All thrust of a slide's ball screw, 1,270 N either way, ends in this block. Datum is the screw's axis at the block's front face, away from the motor; the screw's shoulder lies there. Two 10 x 22 x 6 angular-contact bearings run back to back on the screw; behind them a locknut, 19 mm over its corners, presses on a 1 mm spacer, and its set screws, 16 mm behind the datum, must stay within reach. The base offers a seat 25.5 mm below the axis, 15.2 long and 80 wide. M5 screws rise 8.5 mm from it at (10 behind, 19 right), (7.5, 0) and (5, 19 left), seen from the motor, and 4 mm dowels rise 5 mm at (3.5, 19 right) and (11.5, 19 left). Payload plates sweep past 14 mm above the axis. Yearly need: 1,200.

Back-to-back bearings push their outer rings towards each other, so one shoulder between them takes thrust both ways and no covers are needed. It is 1 mm thick, with a 19.5 mm bore. Its shear is 1,270 / (π x 22 x 1) = 18 N/mm², low for 6061-T6.

The seats are 21.99 mm, a light press that leaves the balls their play. The front one is 6 deep and the rear one 8. The spacer and 1 mm of the locknut go into the rear one, and the set screws stay outside.

The block is 15 mm thick to suit the base's seat. Thrust tips it with 1,270 x 25.5 = 32 N m; three M5 at 5.5 kN keep its heel down to about 40. Their threads are 10 mm deep.

The top is 13 mm above the axis, so payloads clear it by 1 mm. That leaves only 2 mm over the bearings. I mill it from plate, with foot, front seat and shoulder in one set-up.

CAD program (build123d, mm):

```python
"""Bearing block. The origin is on the screw's axis at the rear face, towards the motor; the brief's datum is at Z = 15. Seen from the motor, X points left and Y up."""

import math
from build123d import *

PITCH = {1.6: 0.35, 2: 0.4, 3: 0.5, 4: 0.7, 5: 0.8}
DRILL_POINT = 140
EDGE = 0.3  # broken edges, mouths of small holes
LEAD_IN = 0.5  # mouths of seats
CORNER_R = 0.5  # broken corners of milled outlines
SLIP = 0.02  # a finished bore against what slides into it
DOWEL_D, DOWEL_L = 4, 10  # ISO 2338, two, half of each pressed into the base
DOWEL_SLIP_D = DOWEL_D + SLIP
DOWEL_DRILL_D = 3.8
DOWEL_IN = DOWEL_L / 2
AXIS_Z = 45
BASE_W = 80
BASE_H = 20
SEAT_DEPTH = 0.5  # of the block's seat, milled into the base
DOWEL_Y = 19
RAIL_Z = BASE_H - SEAT_DEPTH
BLOCK_TOP = 58
BLOCK_T = 15
BLOCK_Z = RAIL_Z
BLOCK_TAP = 10
BLOCK_SCREW_X = 2.5
BLOCK_DOWEL_X = 4
BLOCK_SCREWS = [(s * BLOCK_SCREW_X, s * DOWEL_Y) for s in (-1, 0, 1)]
BLOCK_DOWELS = [(-s * BLOCK_DOWEL_X, s * DOWEL_Y) for s in (-1, 1)]
FIXED = (10, 22, 6, 13.8)  # 7900 with 25 degrees of contact, back to back: each bears 1,400 N of thrust
FIXED_SEAT_D = FIXED[1] - 0.01  # an M6 fit, light enough to leave the balls their play: shoulder and locknut carry the thrust
SHOULDER_D, SHOULDER_T = 19.5, 1  # the inner rings slide on their journal with nothing between them, so the locknut alone sets the preload


def turned(outline):
    """A solid of revolution about Z from (radius, z) corners."""
    with BuildPart() as body:
        with BuildSketch(Plane.XZ):
            Polygon(*outline, align=None)
        revolve(axis=Axis.Z)
    return body.part


def hole(*steps, mouth=EDGE, point=False):
    """The room of a hole along -Z: (diameter, depth) steps under a chamfered mouth."""
    outline, top = [(0, 0), (steps[0][0] / 2 + mouth, 0)], mouth
    for d, depth in steps:
        outline += [(d / 2, -top), (d / 2, -depth)]
        top = depth
    tip = d / 2 / math.tan(math.radians(DRILL_POINT / 2)) * point
    return turned(list(dict.fromkeys([*outline, (0, -depth - tip)])))


def drill_depth(d, depth):
    """A blind thread is drilled three pitches deeper."""
    return depth + 3 * PITCH[d]


def tapped(d, depth, drilled=None, mouth=EDGE):
    return hole((d, depth), (d - PITCH[d], drilled or drill_depth(d, depth)), mouth=mouth, point=True)


def reamed(d, depth, drilled=None):
    """A dowel's hole; the step at the end of the reamed length stops the dowel."""
    return hole((d, depth), (DOWEL_DRILL_D, drilled or depth + 1), point=not drilled)


def facing(point, way):
    """A place at point, with Z along way."""
    return Plane(origin=point, z_dir=way).location


def upright_outline(foot, top, top_r=CORNER_R):
    with BuildSketch() as outline:
        with Locations((0, foot - AXIS_Z)):
            Rectangle(BASE_W, top - foot, align=(Align.CENTER, Align.MIN))
        fillet(outline.vertices().group_by(Axis.Y)[-1], top_r)
        fillet(outline.vertices().group_by(Axis.Y)[0], CORNER_R)
    return outline.sketch


BLOCK_FOOT = BLOCK_Z - AXIS_Z
BLOCK_DOWEL_DEPTH = DOWEL_L - DOWEL_IN + 0.5
REAR_POCKET = BLOCK_T - FIXED[2] - SHOULDER_T

with BuildPart() as block:
    extrude(upright_outline(BLOCK_Z, BLOCK_TOP), amount=BLOCK_T)
    chamfer(block.faces().filter_by(Axis.Z).edges(), EDGE)
    with Locations((0, 0, BLOCK_T)):  # opposed seats for two 7900 bearings
        add(hole((FIXED_SEAT_D, FIXED[2]), (SHOULDER_D, BLOCK_T), mouth=LEAD_IN), mode=Mode.SUBTRACT)
    with Locations(facing((0, 0, 0), (0, 0, -1))):
        add(hole((FIXED_SEAT_D, REAR_POCKET), mouth=LEAD_IN), mode=Mode.SUBTRACT)
    with Locations(*(facing((y, BLOCK_FOOT, BLOCK_T / 2 + x), (0, -1, 0)) for x, y in BLOCK_SCREWS)):
        add(tapped(5, BLOCK_TAP), mode=Mode.SUBTRACT)
    with Locations(*(facing((y, BLOCK_FOOT, BLOCK_T / 2 + x), (0, -1, 0)) for x, y in BLOCK_DOWELS)):
        add(reamed(DOWEL_SLIP_D, BLOCK_DOWEL_DEPTH), mode=Mode.SUBTRACT)

result = block.part
```
